- Lifts one corner of a four-rotor indoor toy drone; turns anticlockwise seen from above.
- Heights are from the table, radii from the rotor's axis.
- Shaft: 1.0 mm steel, from the motor's face at z = 20.7 to z = 25.7.
- Round the shaft: a collar with a 4.5 mm bore, its top at z = 23.5. The pod's roof is at z = 22.2.
- Beside the blades, the body's nearest wall is 29.5 mm from the axis. Below them runs an arm, whose top stays under z = 24 out to 28 mm.
- Duty: 0.145 N of lift in a hover, 0.26 N at 25,200 rpm and, on a full cell, 0.3 N at most. The motor gives 0.95 mN·m continuously.
- A child's thumb may press on the centre with 30 N.
- Owners change it by hand, without tools.
- It will hit walls and furniture.
- 400,000 a year.

Lift costs least power with the largest disc, so the tips run at 28 mm radius, 1.5 mm from the body. Two blades in PA6, injection moulded with a twisted parting, bend in a crash where a brittle plastic would break.

The pitch is 25 mm, capped at 27° near the hub and falling to 8° at the tip. The blade is 7.9 mm wide at 16 mm radius. It is 0.55 mm thick at the edges, so that the melt fills it, and 0.8 mm in the middle.

At 25,200 rpm a blade of 0.13 g, centred at 15 mm, pulls with about 14 N. Over the 2.4 mm² root that is 6 MPa. Bending comes on top of it, so the root is to be tested at full speed. Torque in a hover should be near 0.74 mN·m, to be tested.

The hub is about 4 mm across and sinks into the collar with some 0.27 mm round it. Its bore ends at the shaft's tip, so a thumb's push goes into the shaft. The bore is 0.97 mm, with three flutes that leave three gripping lands; a full bore would grip harder. I expect about 25 N to pull it off.

CAD program (CadQuery, mm):

```python
"""Propeller B."""

from math import pi, radians, sin, sqrt, tan
import cadquery as cq

STOUT_WALL = 1.2
DRAFT = 1.5  # skin
RIB_DRAFT = 0.6
GAP = 0.1  # tolerance of a moulding
PLAY = 2 * GAP  # what two mouldings need between them
POD_TOP = 22.2
SHAFT_D, SHAFT_FREE = 1, 5
MOTOR_TOP = POD_TOP - STOUT_WALL - PLAY - GAP
PROP_D, PROP_PITCH, BLADE_STEEPEST = 56, 25, 27
BLADE_ROOT_W, BLADE_W, BLADE_WIDEST = 3, 7.9, 16  # in plan; the widest place is at this radius
BLADE_ROOT_Z, BLADE_TIP_Z, BLADE_CAMBER = 26.4, 27.3, 0.55
BLADE_EDGE, BLADE_THICK = 0.55, 0.8  # the melt needs this much
BLADE_STATIONS = (1, 4, 7, 10, 13, 16, 19, 21.5, 23.7, 25.4, 26.6, 27.4, 27.85, 28)
HUB_D, HUB_BOTTOM, HUB_TOP, HUB_DIMPLE = 4.1, 22, 30, 1.1
HUB_PRESS, HUB_LEAD_IN = 0.03, 30  # three lands grip the shaft: about 25 N put the propeller on or pull it off
FLUTE_D, FLUTE_OFFSET = 0.75, 0.22  # the flutes between the lands


def lean(height, angle=DRAFT):
    return height * tan(radians(angle))


def blade_line(radius):
    """Trailing edge, middle and leading edge of the blade's mean line at that radius, as (y, z)."""
    if radius < BLADE_WIDEST:
        half = (BLADE_ROOT_W + (BLADE_W - BLADE_ROOT_W) * sin(pi / 2 * (radius - BLADE_STATIONS[0]) / (BLADE_WIDEST - BLADE_STATIONS[0]))) / 2
    else:
        half = BLADE_W / 2 * sqrt(1 - ((radius - BLADE_WIDEST) / (PROP_D / 2 - BLADE_WIDEST + 0.03)) ** 2)
    slope = min(PROP_PITCH / (2 * pi * radius), tan(radians(BLADE_STEEPEST)))
    level = BLADE_ROOT_Z + (BLADE_TIP_Z - BLADE_ROOT_Z) * radius / (PROP_D / 2)
    camber = BLADE_CAMBER * (2 * half / BLADE_W) ** 2
    return (-half, level - half * slope - camber), (0, level), (half, level + half * slope - camber)


def blade():
    sections = []
    for radius in BLADE_STATIONS:
        line = blade_line(radius)
        belly = BLADE_EDGE + (BLADE_THICK - BLADE_EDGE) * min(1, line[2][0] / 2)
        upper, lower = ([cq.Vector(radius, y, z + s * t / 2) for (y, z), t in zip(line, (BLADE_EDGE, belly, BLADE_EDGE))] for s in (1, -1))
        sections.append(cq.Wire.assembleEdges([
            cq.Edge.makeSpline(upper, parameters=[0, 1, 2]), cq.Edge.makeLine(upper[2], lower[2]),
            cq.Edge.makeSpline(lower[::-1], parameters=[0, 1, 2]), cq.Edge.makeLine(lower[0], upper[0])]))
    return cq.Workplane(obj=cq.Solid.makeLoft(sections))


def make_propeller_b():
    """Turns anticlockwise, seen from above."""
    bore = MOTOR_TOP + SHAFT_FREE - HUB_BOTTOM
    height = HUB_TOP - HUB_BOTTOM
    hub = cq.Workplane(obj=cq.Solid.makeCone(HUB_D / 2 - lean(height, RIB_DRAFT), HUB_D / 2, height, cq.Vector(0, 0, HUB_BOTTOM)))
    hub = hub.edges(">Z").fillet((HUB_D - HUB_DIMPLE) / 2 - GAP)
    one_blade = blade()
    top = cq.Workplane("XY", origin=(0, 0, HUB_TOP))
    underside = cq.Workplane(cq.Plane((0, 0, HUB_BOTTOM), (-1, 0, 0), (0, 0, -1)))
    return (
        hub.union(one_blade)
        .union(one_blade.rotate((0, 0, 0), (0, 0, 1), 180))
        .copyWorkplane(top)
        .pushPoints([(0, 0)])
        .hole(HUB_DIMPLE, 0.15)
        .copyWorkplane(underside)
        .pushPoints([(0, 0)])
        .cskHole(SHAFT_D - HUB_PRESS, SHAFT_D + 2 * 0.3, HUB_LEAD_IN, bore)
        .copyWorkplane(underside)
        .polarArray(FLUTE_OFFSET, 0, 360, 3)
        .hole(FLUTE_D, bore)
    )


result = make_propeller_b()
```
